The floor of a square camera housing on a robot's mast. It must hold four cameras and tie the housing to the mast.

- Datum: its centre.
- Around it: a welded aluminium ring of 2 mm sheet, 286 mm square inside, with corners of 34 mm radius.
- The mast passes through as four M8 studs at (±90, ±90). Hexagon posts, 20 across flats, press from above, and 16 mm spacers from below. Each stud clamps with about 10 kN.
- On top stand four camera brackets of 2 mm sheet, one to each side. Each has two M4 screws, 68 mm from the centre and 13 to each side of the middle line. There is no access for nuts below.
- Ten leads pass at the centre, in a bush for a 40 mm hole.
- Sheltered, but damp. 100 a year.

A flat plate with holes is laser work, and 5052 welds to the ring. Cut 285.9 mm square, it has a nominal 0.05 mm on each side. Laser cutting varies by about 0.1 mm and folding by a few tenths, so a closed ring may not take it: leave the ring's seam open, draw the ring round the plate, and weld the seam then. That way the plate squares the thin ring for welding.

The camera screws set the thickness. With no room for nuts, the plate itself must hold the M4 threads. At 4 mm they get almost six turns; in 2 mm sheet they would get fewer than three.

The clamping is safe. Under each 16 mm spacer, round a 9 mm hole, 137 mm² bears 10 kN, or 73 MPa, well below the alloy's yield. The plate is simply one layer of the mast's stack, so the ring itself carries none of the mast's load.

The 40 mm hole lies in the middle, where it stays clear of all four bracket feet.

CAD program (build123d, mm):

```python
"""Ring floor. The origin is the centre of its underside; z points up."""

from build123d import *

SIDES = (1, -1)  # left, right
ON_FLOOR = (Align.CENTER, Align.CENTER, Align.MIN)
X, Y, Z = Vector(1, 0, 0), Vector(0, 1, 0), Vector(0, 0, 1)
CLEAR = {3: 3.4, 4: 4.5, 5: 5.5, 6: 6.6, 8: 9, 10: 11}  # ISO 273 clearance holes
SKIN = 2
RING = 290
RING_R = 36
MAST = 90
FLOOR_T = 4
CAMERA_BACK = 85
TRUNK_HOLE = 40


def at(point, z_dir=Z, x_dir=None):
    """A place whose z axis points along z_dir."""
    z_dir = Vector(z_dir).normalized()
    if x_dir is None:
        x_dir = Y if abs(z_dir.X) > 0.999 else X - z_dir * z_dir.X
    return Plane(origin=point, x_dir=x_dir, z_dir=z_dir).location


def corners(width, depth, x=0, y=0):
    return [(x + a * width / 2, y + b * depth / 2) for a in SIDES for b in SIDES]


def rod(d, length, start=(0, 0, 0), along=Z, mode=Mode.ADD):
    with Locations(at(start, along)):
        Cylinder(d / 2, length, align=ON_FLOOR, mode=mode)


def hole(d, depth, mouth=(0, 0, 0), along=-Z):
    rod(d, depth, mouth, along, Mode.SUBTRACT)


def through(d, point, along=Z, reach=12):
    """A hole that reaches so far to both sides of a point."""
    hole(d, 2 * reach, Vector(point) - Vector(along).normalized() * reach, along)


def square(side, radius, z):
    with BuildSketch(Plane.XY.offset(z)) as sketch:
        RectangleRounded(side, side, radius)
    return sketch.sketch


MAST_POSTS = corners(2 * MAST, 2 * MAST)
CAMERA_FEET = [(CAMERA_BACK - 17, s * 13) for s in SIDES]
QUADRANTS = [Rot(0, 0, a) for a in (0, 90, 180, 270)]

with BuildPart() as floor:
    extrude(square(RING - 2 * SKIN - 0.1, RING_R - SKIN, 0), amount=FLOOR_T)
    through(TRUNK_HOLE, (0, 0, 0))
    for x, y in MAST_POSTS:
        through(CLEAR[8], (x, y, 0))
    for quadrant in QUADRANTS:
        for x, y in CAMERA_FEET:
            through(4, (quadrant * Pos(x, y)).position)

result = floor.part
```
